On top of a servo motor, leads come up and must turn forward into a round connector. One part serves both the power and the feedback connector. Datum: centre of its footprint, on top of a 0.4 gap to the motor; x forward.

- Motor: M2.5 threads on a 19.8 square, 4.2 deep. Leads, a bush and an earth lug come up within 9 of the centre.
- Connector: looks along +x, flange 25 square and 2.5 thick, M2.5 x 6 screws on a 19.8 square. Its tail, 18.8 across, stands 2.2 behind the flange.
- Under foot and connector lies a 0.5 gasket that must end at 0.4. Both joints must carry the earth.
- 50 N in any direction at the plug's end, 97 in front of the centre.
- Room: 27 wide, 34 high.
- Coolant splash. 1,200 a year.

At 1,200 a year I mill this from 6061 bar in three set-ups; a casting die would be slow to pay back.

The block is 25 square and 29.5 high, with the connector's axis at 17. An 18 mm well from below takes everything that comes up and leaves 5 mm of roof. A 12 mm passage leads forward from it, with a recess 19 across for the connector's tail.

Flutes of radius 2.6 at the corners let foot screws with 5 mm washers down onto a foot 1.5 thick, with 2.4 mm of wall left beside the well. A square pad, 4 thick, carries the connector. It is tapped through, being too thin for blind threads; the screws enter 3.1.

On foot and pad a bare land, 21 across and 0.4 high, stops the squeeze at 20 % and carries the earth.

An upward 50 N tips the block about the rear of its land: 50 x 107.5 / 20.4 = 263 N, or about 130 N on each front screw.

The part in OpenSCAD (millimetres):

```openscad
// Angle block. Stands on its foot; the receptacle looks along +X.

$fn = 96;
eps = 0.01;

GASKET_GAP = 0.4;
BLOCK_LAND_D = 21;
SMALL = 2.5;
BLOCK = 25;
BLOCK_H = 29.5;
BLOCK_CHAMFER = 3;
FOOT_T = 1.5;
SCREW_SQUARE = 19.8;
FLUTE_R = 2.6;
FOOT_HOLE = 2.7;
PAD_T = 4;  // the square pad that carries the receptacle
PAD_R = 2;
SOCKET_Z = BLOCK_H - BLOCK / 2;
WELL_D = 18;  // wire way
WELL_DEPTH = 24.5;
PASSAGE_D = 12;
RECESS_D = 19;
RECESS_DEPTH = 2.5;
front = BLOCK / 2 + PAD_T;

// A place and its three images, a quarter turn apart.
function pinwheel(y, z) = [[y, z], [-z, y], [-y, -z], [z, -y]];

foot_screws = pinwheel(SCREW_SQUARE / 2, SCREW_SQUARE / 2);

module rounded_square(size, r) {
    offset(r = r) square(size - 2 * r, center = true);
}

// Children look along +X from a place (y, z) on a face at x.
module facing(x, place) {
    translate([x, place[0], place[1]]) rotate([0, 90, 0]) children();
}

module drill(d, depth) {
    translate([0, 0, -depth]) cylinder(d = d, h = depth + eps);
}

// Four open corners, each with a round floor about (centre, centre).
module corner_cuts(centre, radius) {
    size = 4 * radius;
    for (p = pinwheel(centre - radius + size / 2, centre - radius + size / 2))
        translate(p) rounded_square(size, radius);
}

// The top is chamfered at the back and the sides, not at the front.
module body() {
    difference() {
        hull() {
            translate([-BLOCK / 2, -BLOCK / 2, 0])
                cube([BLOCK, BLOCK, BLOCK_H - BLOCK_CHAMFER]);
            translate([BLOCK_CHAMFER - BLOCK / 2, BLOCK_CHAMFER - BLOCK / 2, 0])
                cube([BLOCK - BLOCK_CHAMFER, BLOCK - 2 * BLOCK_CHAMFER, BLOCK_H]);
        }
        translate([0, 0, -eps])
            linear_extrude(BLOCK_H + 2 * eps)
                corner_cuts(SCREW_SQUARE / 2, FLUTE_R);
    }
}

module pad() {
    translate([BLOCK / 2, 0, SOCKET_Z])
        rotate([90, 0, 90])
            linear_extrude(PAD_T) rounded_square(BLOCK, PAD_R);

    // the front flutes run round into the pad
    translate([0, 0, BLOCK_H - BLOCK])
        linear_extrude(BLOCK)
            difference() {
                translate([SCREW_SQUARE / 2, -SCREW_SQUARE / 2])
                    square([FLUTE_R + eps, SCREW_SQUARE]);
                for (p = foot_screws) translate(p) circle(FLUTE_R);
            }
}

difference() {
    union() {
        linear_extrude(FOOT_T) rounded_square(BLOCK, FLUTE_R);
        body();
        pad();
        translate([0, 0, -GASKET_GAP])
            cylinder(d = BLOCK_LAND_D, h = GASKET_GAP + eps);
        facing(front - eps, [0, SOCKET_Z])
            cylinder(d = BLOCK_LAND_D, h = GASKET_GAP + eps);
    }

    for (p = foot_screws)
        translate([p[0], p[1], FOOT_T]) drill(FOOT_HOLE, FOOT_T + eps);

    translate([0, 0, -GASKET_GAP - eps])
        cylinder(d = WELL_D, h = WELL_DEPTH + GASKET_GAP + eps);

    facing(front + GASKET_GAP, [0, SOCKET_Z]) {
        drill(PASSAGE_D, front + GASKET_GAP);
        drill(RECESS_D, RECESS_DEPTH + GASKET_GAP);
    }

    // tapped through: the pad is too thin for blind threads
    for (p = foot_screws)
        facing(front, [p[0], SOCKET_Z + p[1]]) drill(SMALL, PAD_T + FLUTE_R);
}
```
